Dirty water and air enter a scrubber robot's recovery tank together, and this part catches the solids so that they do not reach the drain; a cleaner lifts it out by hand through the hatch, an opening of 270 × 120 mm with 20 mm corners. From the opening's centre at the tank's top, the tank's floor is 255 mm down, a gasket leaves 10 mm of rim free at each short side, and the inlet pipe, 37 mm across, ends 84 mm to the right, 73 behind and 27 down, and throws its stream forward and up at 45°. If it clogs it has to carry its fill of water, the water holds detergent and grit, and 1,200 are needed a year.

Something that is emptied daily should be light, smooth and rustproof: polypropylene, injection moulded with 1.8 mm walls. It leaves the mould downward, with 1° of draft.

The mouth is 266 × 116 mm, 2 mm clear of the opening all round, and the basket reaches 198 mm down, well above the tank's floor. Two ears, 60 mm wide, rest on the free rim and reach 8 mm over it, inside the gasket.

It is lifted by a bar, as nothing else gives a hold: the ears lie flat on the rim, the 2 mm gap takes no finger, and the pipe's end stands close behind the notch. The bar is of stainless steel, 8 mm thick and 111 mm long, and runs across the middle of the mouth, 30 mm below the tank's top. A stainless M3 × 10 countersunk screw, set in threadlocker, holds it through each long wall, with its head flush so that it doesn't catch on the opening. The bar is a piece of its own, and the program draws only the basket's two holes for it. They are drilled and countersunk after moulding, which spares the mould two slides.

A notch in the back wall, 48 mm deep and at least 44 mm wide, lets the pipe's stream in. The floor has 50 slots of 3 × 36 mm, 5,400 mm² in all, five times the pipe's area, so it still drains when partly covered.

Clogged, it holds about 4 L up to the notch. That puts 20 N on each ear, some 4 MPa in bending. Lifted out like that, it also puts 20 N on each of the bar's screws, which press on 3 × 1.8 mm of wall with some 4 MPa.

CAD program (CadQuery, mm):

```python
"""Strainer basket. It hangs in the hatch by two ears; the inlet pipe throws the water in through the notch in its back."""

import cadquery as cq

SUCTION_X = -84  # the middle of the inlet pipe, to the right
HATCH = (270, 120)
HATCH_R = 20

BASKET_DEPTH = 200
BASKET_WALL = 1.8
BASKET_NOTCH = 48


def basket_body(wall=0):
    mouth = (
        cq.Sketch()
        .rect(HATCH[0] - 4 - 2 * wall, HATCH[1] - 4 - 2 * wall)
        .vertices()
        .fillet(HATCH_R - wall)
    )
    return (
        cq.Workplane("XY", origin=(0, 0, BASKET_WALL))
        .workplane(invert=True)
        .placeSketch(mouth)
        .extrude(BASKET_DEPTH - wall, taper=1)
    )


def basket_notch():
    return (
        cq.Workplane("XZ", origin=(SUCTION_X, 0, 0))
        .polyline([(22, -BASKET_NOTCH), (25, 5), (-25, 5), (-22, -BASKET_NOTCH)])
        .close()
        .extrude(-HATCH[1])
    )


ears = (
    cq.Workplane("XY")
    .rect(HATCH[0] + 16, HATCH[1] - 60)
    .extrude(BASKET_WALL)
    .edges("|Z")
    .fillet(4)
)

# A stainless bar, 8 x 111, is the grip; its M3 screws sit in the long walls' outer faces
screw_r, head_r = 3.4 / 2, 6.3 / 2
grip_screw = (
    cq.Workplane("XY", origin=(0, 57.4, -30))
    .polyline(
        [
            (0, -5),
            (screw_r, -5),
            (screw_r, screw_r - head_r),
            (head_r, 0),
            (head_r, 5),
            (0, 5),
        ]
    )
    .close()
    .revolve(360, (0, 0), (0, 1))
)

slots = (
    cq.Workplane("XY", origin=(0, 0, -BASKET_DEPTH))
    .rarray(9, 44, 25, 2)
    .rect(3, 36)
    .extrude(5, both=True)
)

result = (
    basket_body()
    .union(ears)
    .cut(basket_body(BASKET_WALL))
    .cut(basket_notch())
    .cut(grip_screw)
    .cut(grip_screw.mirror("XZ"))
    .cut(slots)
)
```
